Each of the three worms in a CNC rotary table needs a carrier for its two thrust bearings, 40 mm outside and 24 mm wide together, that can be shifted 2 mm each way along the worm and locked, because the worm's thread thickens by 0.03 mm per millimetre and its position sets the gear play. Measured from the casting's seat face, which has a 42 H7 bore and four M5 threads at ±21.5 and ±15 mm about the worm's axis, the bearings start 6 mm out at mid-setting and a cap closes them at 31 mm; the worm's 24 mm shaft passes through. With 90 needed a year, one design must suit all three places, a round well of 70 mm and two rooms 62 mm high whose back walls lie 28 and 30 mm from the worm's axis, and stand 684 / 0.072 = 9.5 kN of thrust either way, in gear oil.

Play is set by screws that push and screws that pull. Four M6 set screws thread through the body and stand it off the seat, 3 mm at mid-setting; four M5 screws in 5.5 mm holes pull it back against them. One turn moves the worm 1 mm and changes the play by 0.03 mm. Each screw takes about 9.5 / 4 = 2.4 kN.

The M6 holes are threaded only over the 14 mm next to the seat and opened to 6.6 mm above.

A 41.98 mm spigot reaches 16 mm into the casting, so the body stays guided as it shifts. The 40 mm bearing seat is 25 mm deep, which leaves 1 mm for the cap to press into. Behind it a 33 mm bore leaves a 3.5 mm shoulder and clears the shaft.

The body is 54 mm square, which leaves 1 mm to the nearer back wall; a round one that filled the well would foul it. Its 11 mm corner radii bring the diagonal to 67.3 mm; sharp corners, at 76 mm, wouldn't enter the well.

It is turned from C45 and milled square, with spigot and bearing seat ground true to each other.

CAD program (build123d, mm):

```python
"""Cartridge. z runs outward along the worm from the body's inner face, which stands 3 mm off the casting's seat at mid-setting.

CARTRIDGE_SEAT, THRUST_AT, THRUST_END and CARTRIDGE_END are counted from a point on the worm's axis 69 mm inside that seat.
"""

from math import radians, tan
from typing import NamedTuple
from build123d import *

PX = (1, 0, 0)
PY = (0, 1, 0)
PZ = (0, 0, 1)
NZ = (0, 0, -1)
CUT = Mode.SUBTRACT
STANDING = (Align.CENTER, Align.CENTER, Align.MIN)
G18, G38, UNF34 = 9.73, 16.66, 19.05  # ISO 228 G1/8 and G3/8; 3/4-16 UNF
PITCH = {3: 0.5, 4: 0.7, 5: 0.8, 6: 1, 8: 1.25, 10: 1.5, 12: 1.75, 16: 1.5, 32: 1.5, G18: 0.907, G38: 1.337, UNF34: 1.588}
CLEARANCE = {3: 3.4, 4: 4.5, 5: 5.5, 6: 6.6, 8: 9, 10: 11, 12: 13.5}
COUNTERBORE = {4: 8, 5: 10, 6: 11, 8: 14, 10: 18, 12: 20}


class Holes(NamedTuple):
    """Like holes: their mouths, the drill's way, and a counterbore's (diameter, depth). With a pitch they are tapped."""

    places: list
    along: tuple
    d: float
    depth: float
    pitch: float = 0
    counterbore: tuple = ()
    ream: bool = False  # H7: reamed, or bored
    lead_in: float = 0
    slope: float = 45  # of the lead-in, to the hole's axis


def clear(places, along, screw, depth, sunk=0):
    return Holes(places, along, CLEARANCE[screw], depth, counterbore=(COUNTERBORE[screw], sunk) if sunk else ())


def grid(us, vs):
    return [(u, v) for u in us for v in vs]


def both(*sizes):
    return [side * size for size in sizes for side in (-1, 1)]


def shifted(points, by):
    return [(u + by[0], v + by[1], *rest) for u, v, *rest in points]


def on(axis, level, points):
    """Points of a face across that axis, as places: X takes (y, z), Y takes (x, z), Z takes (x, y)."""
    return [{"X": (level, u, v), "Y": (u, level, v), "Z": (u, v, level)}[axis] for u, v in points]


def rectangle(u0, u1, v0, v1, r=0):
    return [(u0, v0, r), (u1, v0, r), (u1, v1, r), (u0, v1, r)]


def centred(length, width, r=0, at=(0, 0)):
    return shifted(rectangle(-length / 2, length / 2, -width / 2, width / 2, r), at)


def outline(corners):
    with BuildSketch() as sketch:
        Polygon(*[corner[:2] for corner in corners], align=None)
        for u, v, *radius in corners:
            if any(radius):
                fillet(sketch.vertices().sort_by_distance((u, v, 0))[0], radius[0])
    return sketch.sketch


def disc(d, bore=0, at=(0, 0)):
    with BuildSketch() as sketch, Locations(at):
        Circle(d / 2)
        if bore:
            Circle(bore / 2, mode=CUT)
    return sketch.sketch


def prism(axis, section, start, end, mode=Mode.ADD):
    """Extrudes a sketch, or a list of corners, along that axis of the open part."""
    plane, way = {"X": (Plane.YZ.offset(start), PX), "Y": (Plane.XZ.offset(-start), PY), "Z": (Plane.XY.offset(start), PZ)}[axis]
    extrude(plane * (outline(section) if isinstance(section, list) else section), amount=end - start, dir=way, mode=mode)


def turned(profile, mode=Mode.ADD):
    """Revolves corners (diameter, z), which may have a radius, about the open part's z axis."""
    revolve(Plane.XZ * outline([(d / 2, *rest) for d, *rest in profile]), Axis.Z, mode=mode)


def stepped(start, steps, bore=0, edge=0.5):
    """The profile of a shaft from steps (diameter, end), with both ends chamfered."""
    profile, z = [], start
    for d, end in steps:
        profile, z = profile + [(d, z), (d, end)], end
    first, last = steps[0][0], steps[-1][0]
    return [(bore, start), (first - 2 * edge, start), (first, start + edge), *profile[1:-1], (last, z - edge), (last - 2 * edge, z), (bore, z)]


def drill(*groups):
    """Cuts holes in the open part. The drill goes two pitches deeper than the tap."""
    for holes in groups:
        with Locations(*[Plane(place, z_dir=holes.along) for place in holes.places]):
            Cylinder(holes.d / 2, holes.depth, align=STANDING, mode=CUT)
            if holes.pitch:
                Cylinder(round(holes.d - holes.pitch, 1) / 2, holes.depth + 2 * holes.pitch, align=STANDING, mode=CUT)
            if holes.counterbore:
                Cylinder(holes.counterbore[0] / 2, holes.counterbore[1], align=STANDING, mode=CUT)
            if holes.lead_in:
                Cone(holes.d / 2 + holes.lead_in, holes.d / 2 - holes.lead_in, 2 * holes.lead_in / tan(radians(holes.slope)), align=STANDING, mode=CUT)


SPIGOT_PLAY = 0.02


class Ring(NamedTuple):
    """A bearing or a shaft seal."""

    bore: float
    d: float
    width: float
    dust_lip: bool = False

    @property
    def seat(self):
        """The k5 shaft that a bearing is pressed onto."""
        return round(self.bore + 0.01, 2)

    @property
    def slip_seat(self):
        """The g5 shaft for a bearing that comes preloaded, and is held by its faces."""
        return round(self.bore - 0.02, 2)


THRUST_BEARING = Ring(17, 40, 12)
FLOATING_BEARING = Ring(20, 42, 12)
WORM_BORE = FLOATING_BEARING.d
CARTRIDGE_SEAT, THRUST_AT = 69, 75
CARTRIDGE_GAP = 3
THRUST_END = THRUST_AT + 2 * THRUST_BEARING.width
CARTRIDGE_SQUARE = centred(54, 54, 11)
CARTRIDGE_SPIGOT = 16
CARTRIDGE_BORE = 33
CARTRIDGE_END = THRUST_END + 1
CARTRIDGE_SCREWS = grid(both(21.5), both(15))
ADJUSTERS = [(v, u) for u, v in CARTRIDGE_SCREWS]
CARTRIDGE_LENGTH = CARTRIDGE_END - CARTRIDGE_SEAT - CARTRIDGE_GAP
CARTRIDGE_HOLES = clear(on("Z", CARTRIDGE_LENGTH, CARTRIDGE_SCREWS), NZ, 5, CARTRIDGE_LENGTH)
ADJUSTER_TAPS = Holes(on("Z", CARTRIDGE_LENGTH, ADJUSTERS), NZ, 6, CARTRIDGE_LENGTH, PITCH[6], (CLEARANCE[6], 14))

with BuildPart() as cartridge:
    prism("Z", CARTRIDGE_SQUARE, 0, CARTRIDGE_LENGTH)
    turned(stepped(-CARTRIDGE_GAP - CARTRIDGE_SPIGOT, [(WORM_BORE - SPIGOT_PLAY, 1)]))
    prism("Z", disc(CARTRIDGE_BORE), -CARTRIDGE_GAP - CARTRIDGE_SPIGOT, CARTRIDGE_LENGTH, CUT)
    prism("Z", disc(THRUST_BEARING.d), THRUST_AT - CARTRIDGE_SEAT - CARTRIDGE_GAP, CARTRIDGE_LENGTH, CUT)
    drill(CARTRIDGE_HOLES, ADJUSTER_TAPS)

result = cartridge.part
```
